An arm of a farm drone is an eight-sided tube, 30 mm across flats with one flat on top, and this is the upper jaw that grips its root. Take the tube's axis as datum, with distances along it from the aircraft's centre. The tube starts at 80 mm. A frame plate lies 18 mm above the axis, and a matching jaw faces this one from below. Four M3 screws come down through the plate at 86 and 118 mm, 19 mm to each side; two more, at 102 mm and the same width, draw the jaws together before the plate goes on, which has 6 mm holes for their heads. The rotor lifts with up to 118 N at 703.5 mm. The tube mustn't turn or work loose under vibration. Yearly need: 6,000.

The section is constant along the tube, so I saw it from a 6063-T6 extrusion and only drill it. It grips on the two slanted flats and stays 0.35 mm clear of the top and side flats. The tube is thus wedged and can't turn, whatever its tolerance. The jaw stops 0.4 mm above the axis, so the pair never closes before it pinches.

It runs from 78 to 126 mm. At its outer edge the moment is 118 N x 0.5775 m = 68 N m. Spread over the 46 mm of tube that lie in the jaw this makes a couple of about 68 / 0.031 = 2.2 kN, only a few MPa on the flats. A width of 46 mm leaves 2.3 mm outside the 3.4 mm screw holes and nearly 2 mm inside them. The roof over the tube is 2.65 mm thick and lies against the plate, which backs it up.

CAD program (FreeCAD, mm):

```python
"""Upper saddle."""

import math
import FreeCAD as App
import Part
from FreeCAD import Vector

TUBE_D = 30
M3_CLEAR = 3.4
LEAD_IN = 0.5
CORE_H = 36
SADDLE_W = 46
SADDLE_GAP = 0.8
SADDLE_PLAY = 0.35  # the arm lies on its four slanted faces, and is free of the others
SADDLE_R0 = 78
SADDLE_R1 = 126
SADDLE_BOLTS = [(r, y) for r in (86, 118) for y in (19, -19)]
JAW_SCREWS = [(102, y) for y in (19, -19)]


def holes(points, d, z0, z1):
    return [Part.makeCylinder(d / 2, z1 - z0, Vector(x, y, z0)) for x, y in points]


def saddle_section():
    """(y, z) of the upper saddle; the lower one is the same, turned over."""
    low, top, side = SADDLE_GAP / 2, CORE_H / 2, TUBE_D / 2 + SADDLE_PLAY
    flat = TUBE_D / math.sqrt(2) - side
    half = [(flat, side), (side, flat), (side, low + LEAD_IN), (side + LEAD_IN, low), (SADDLE_W / 2, low), (SADDLE_W / 2, top)]
    return half + [(-y, z) for y, z in reversed(half)]


hole_d = M3_CLEAR

points = [Vector(SADDLE_R0, y, z) for y, z in saddle_section()]
section = Part.Face(Part.makePolygon(points + points[:1]))
part = section.extrude(Vector(SADDLE_R1 - SADDLE_R0, 0, 0))
part = part.cut(holes(SADDLE_BOLTS + JAW_SCREWS, hole_d, 0, CORE_H))

result = part
Part.show(result)
```
